- A recess behind a rack unit's side wall that houses and pivots a folding lifting handle.
- Datum: x from the middle of the wall's opening, heights from the unit's underside, depth inwards from the wall's inner face.
- Opening: 75 mm wide, 18 to 62 mm high, with a 15 mm wide notch in the middle down to 8.5 mm for a fingertip.
- Handle: 7 mm steel rod. Pivot axis 58.5 mm high and 3.7 mm deep, rod ends at x = ±46. Its 9.5 mm grip hangs 33 mm below the axis.
- The handle swings out 90° and stops on the opening's upper edge. A 250 N lift then presses each rod end down with about 800 N.
- Room: heights 3 to 72 mm, 15 mm deep.
- Four per unit, 4,000 a year.

The recess has three depths and two bearings, which would take several pieces in sheet. At 4,000 a year a die pays, so it is one zinc die casting with even 1.5 mm walls and 2° of draft. Every pocket opens towards the wall, so the die needs no slides.

The main recess is 9 mm deep; the hanging grip reaches 8.45 mm. A 16 mm wide pocket behind the notch goes 13 mm deep, so a fingertip gets under the grip.

The bearings are slots 7.7 mm high and 7.4 mm deep that the wall itself closes. Each rod end rests on about 8.5 mm of slot beyond the recess: 800 / (8.5 × 7) = 13 MPa. The thin slot walls still need a load test.

A 102 × 67.5 mm flange spreads the load over nine rivets.

The part in CadQuery (millimetres):

```python
"""Handle pan, laid on its open face: the heights, named Z, run along y; z is the depth from the wall's inner face."""

import cadquery as cq

T = 1.5
PAN_WINDOW = 75
PAN_Z = (18, 62)
NOTCH_W = 15
NOTCH_Z = 8.5
BAIL_D = 7
BAIL_END = 46
BAIL_Z = PAN_Z[1] - BAIL_D / 2

PAN_HOLES = [(-22, 67.5), (0, 67.5), (22, 67.5), (-43, 46), (43, 46), (-43, 31.5), (43, 31.5), (-22, 10.5), (22, 10.5)]


def about(middle, size):
    return middle - size / 2, middle + size / 2


def panel(xs, zs, radius, depth, taper=0):
    """A block with rounded corners, standing on the XY plane."""
    outline = cq.Sketch().rect(xs[1] - xs[0], zs[1] - zs[0]).vertices().fillet(radius)
    origin = (sum(xs) / 2, sum(zs) / 2, 0)
    return cq.Workplane("XY", origin=origin).placeSketch(outline).extrude(depth, taper=taper)


middle, height, deep, draft = sum(PAN_Z) / 2 + 0.5, PAN_Z[1] - PAN_Z[0] + 1, 9, 2


def recess(wall):
    """The recess, grown by the thickness of its wall."""
    window = panel(
        about(0, PAN_WINDOW + 2 * wall), about(middle, height + 2 * wall), 2 + wall, deep + wall, draft
    )
    window = window.faces(">Z").edges().fillet(0.5)
    # bearings of the bail, closed by the wall
    bearings = panel(
        about(0, 2 * (BAIL_END + 0.7 + wall)),
        about(BAIL_Z, BAIL_D + 0.7 + 2 * wall),
        0.5 + wall,
        BAIL_D + 0.4 + wall,
        draft,
    )
    # a fingertip goes in by the wall's notch, and behind the grip
    notch = panel(
        about(0, NOTCH_W + 1 + 2 * wall), (NOTCH_Z - 0.5 - wall, 34 + wall), 2 + wall, 13 + wall, draft
    )
    return window.union(bearings).union(notch).faces(">Z").edges().fillet(0.5)


pan = panel((-51, 51), (4, 71.5), 4, T).union(recess(T)).cut(recess(0))

# foot of the wall, on the flange
pan = pan.edges(
    cq.selectors.BoxSelector((-50, 5, T - 0.1), (50, 70, T + 0.1), boundingbox=True)
).fillet(0.5)

pan = pan.cut(cq.Workplane("XY").pushPoints(PAN_HOLES).circle(3.3 / 2).extrude(2 * T))

result = pan
```
